Children tighten the M4 nuts of a construction kit with this tool, of which two lie in each box, 60,000 a year in all. The nuts are 7 mm across flats and as little as 2 mm high; they may stand 10 mm apart, centre to centre, some sit inside narrow U-brackets with their axis 5.25 mm from the inner face of the base, the two behind the robot's eyes, 12.5 mm apart, have theirs 5 mm from the brow's legs, and in places two thin ones are locked against each other, with a spanner on each. A leg joint takes 0.25 N m, which a child should reach with about 5 N on the handle.

The brow and the narrow bracket set the width. Jaws 10 mm wide reach 5 mm from the nut's axis. Upright behind an eye they have no room to spare beside the brow's leg, so there the handle is leaned about 50° toward the other eye, which brings the jaws 0.1 mm clear of the leg. They pass the narrow bracket's base with 0.25 mm to spare. The bracket's bend, 0.75 mm in inside radius, keeps the spanner 0.2 mm off the leg, which a 2 mm nut allows. A neighbouring nut leaves more room: its corner comes within 10 − 4.04 = 5.96 mm of the axis. At 1.2 mm thick, two spanners fit on two stacked 2 mm nuts.

That leaves jaws only 1.45 mm wide round a 7.1 mm mouth. If opposite corners of the nut carry the whole 250 N mm over 4 mm, one jaw sees 62 N at 4 mm from its root: 250 / (1.2 × 1.45² / 6) = about 600 MPa. Mild steel would open up, so the tool is blanked from hard spring steel strip. The throat follows the nut's hexagon and takes part of that load, and its corners have a 0.6 mm radius.

The handle is 6 mm wide and ends 55 mm from the nut, which gives the torque at 5 N. The blank is tumbled and blackened.

CAD program (FreeCAD, mm):

```python
"""Spanner."""

import math

import FreeCAD as App
import Part
from FreeCAD import Vector

CORNER_R = 3
SPANNER_T, SPANNER_W, SPANNER_GAP = 1.2, 10, 7.1
SPANNER_REACH, SPANNER_BACK, SPANNER_NECK = 2.5, 4, 8  # along it, from the nut's axis
SPANNER_HANDLE, SPANNER_L, SPANNER_R = 6, 55, 0.6


def rounded_outline(corners):
    """A face from its corners: x, y and radius."""
    points = [Vector(x, y, 0) for x, y, _ in corners]
    arcs = []
    for i, (_, _, radius) in enumerate(corners):
        point = points[i]
        before = (points[i - 1] - point).normalize()
        after = (points[(i + 1) % len(points)] - point).normalize()
        half_angle = before.getAngle(after) / 2
        setback = radius / math.tan(half_angle)
        middle = (before + after).normalize() * (radius / math.sin(half_angle) - radius)
        arcs.append((point + before * setback, point + middle, point + after * setback))

    edges = []
    for i, (start, middle, end) in enumerate(arcs):
        edges.append(Part.LineSegment(arcs[i - 1][2], start).toShape())
        edges.append(Part.Arc(start, middle, end).toShape())
    return Part.Face(Part.Wire(edges))


def spanner_corners():
    """The jaws open toward +x about the origin, and their throat follows the nut's hexagon."""
    jaw, flat, handle = SPANNER_W / 2, SPANNER_GAP / 2, SPANNER_HANDLE / 2
    half = [(-flat * math.tan(math.radians(30)), flat, SPANNER_R), (SPANNER_REACH, flat, SPANNER_R), (SPANNER_REACH, jaw, SPANNER_R),
            (-SPANNER_BACK, jaw, CORNER_R), (-SPANNER_NECK, handle, CORNER_R), (-SPANNER_L, handle, handle - 0.05)]
    return [(-flat / math.cos(math.radians(30)), 0, SPANNER_R), *half, *((x, -y, r) for x, y, r in half[::-1])]


outline = rounded_outline(spanner_corners())
spanner = outline.extrude(Vector(0, 0, SPANNER_T))

result = spanner
Part.show(result)
```
